- Brings the current in a flat braking resistor back from the winding's far end to the lead end. 20,000 a year.
- Datum: the centre of a carrier of two mica cards, y along it, z up.
- The cards leave a gap 0.5 mm high up to y = ±83. In it, a straight channel 2 mm wide passes through the centre, 10° off the y axis. The upper card goes on last.
- Beyond the gap, it joins the undersides (z = 0.95) of two steel terminals, at y = -83 to -94 and 83 to 94, on the channel's line.
- 1 A steady; it must outlast a fault of 4.25 A for 30 s.
- The turns outside the cards run at nearly 400 °C, and differ from it by up to 850 V. Each card is 0.7 mm of mica.
- It must be free to lengthen with heat.

This conductor lies in the hottest part of the resistor, so it should add next to no heat of its own. Nickel 200 does that: 182 mm of 0.4 mm wire has 0.000095 x 182 / 0.126 = 0.14 ohm cold. Even at four times that when hot, 1 A makes only 0.56 W. Nickel also welds to steel and melts near 1,450 °C, so it should outlast the fault.

The wire is bare, as the cards already insulate it from the turns. At 0.4 mm it has 0.1 mm to spare in the gap, and in the channel 0.8 mm on either side, where it can bow as it lengthens.

A wire former makes it straight, with a step at each end. Each step starts where the wire leaves the cards and lifts it 0.75 mm over a 2.5 mm run, so that its top touches the terminal. About 4 mm then lies flat for the weld.

CAD program (CadQuery, mm):

```python
"""Return wire."""

from math import cos, radians
import cadquery as cq

LENGTH = 216
SEAL_T = 5  # depth of each seal
MICA_T = 0.5
PLATE_T = 1
BOX_L = LENGTH - 2 * (SEAL_T + PLATE_T)
CARD_T = 0.7
BAY_L = 19
PACK = 2 * CARD_T + MICA_T
BAY_Y = BOX_L / 2 - BAY_L
BRIDGE_L = 11
BRIDGE_Y = BAY_Y + BRIDGE_L / 2
WIRE_R = 1
RUN_D, RAMP = 0.4, 2.5  # the wire, and the run of its steps up to the welds
RETURN_SLANT = 10
UNDER_BRIDGE, RUN_END = (PACK - RUN_D) / 2, BRIDGE_Y + RAMP


def return_path():
    """From under one terminal to under the other, drawn along y: the wire is turned by -RETURN_SLANT about z to lie in the channel."""
    bay = BAY_Y / cos(radians(RETURN_SLANT))
    half = [(RUN_END, UNDER_BRIDGE), (bay + RAMP, UNDER_BRIDGE), (bay, 0)]
    points = [(0, -y, z) for y, z in half] + [(0, y, z) for y, z in reversed(half)]
    return cq.Wire.makePolygon([cq.Vector(*p) for p in points]).fillet(WIRE_R)


path = return_path()
diameter = RUN_D

result = (
    cq.Workplane("ZX", origin=(0, -RUN_END, UNDER_BRIDGE))
    .circle(diameter / 2)
    .sweep(path)
)
```
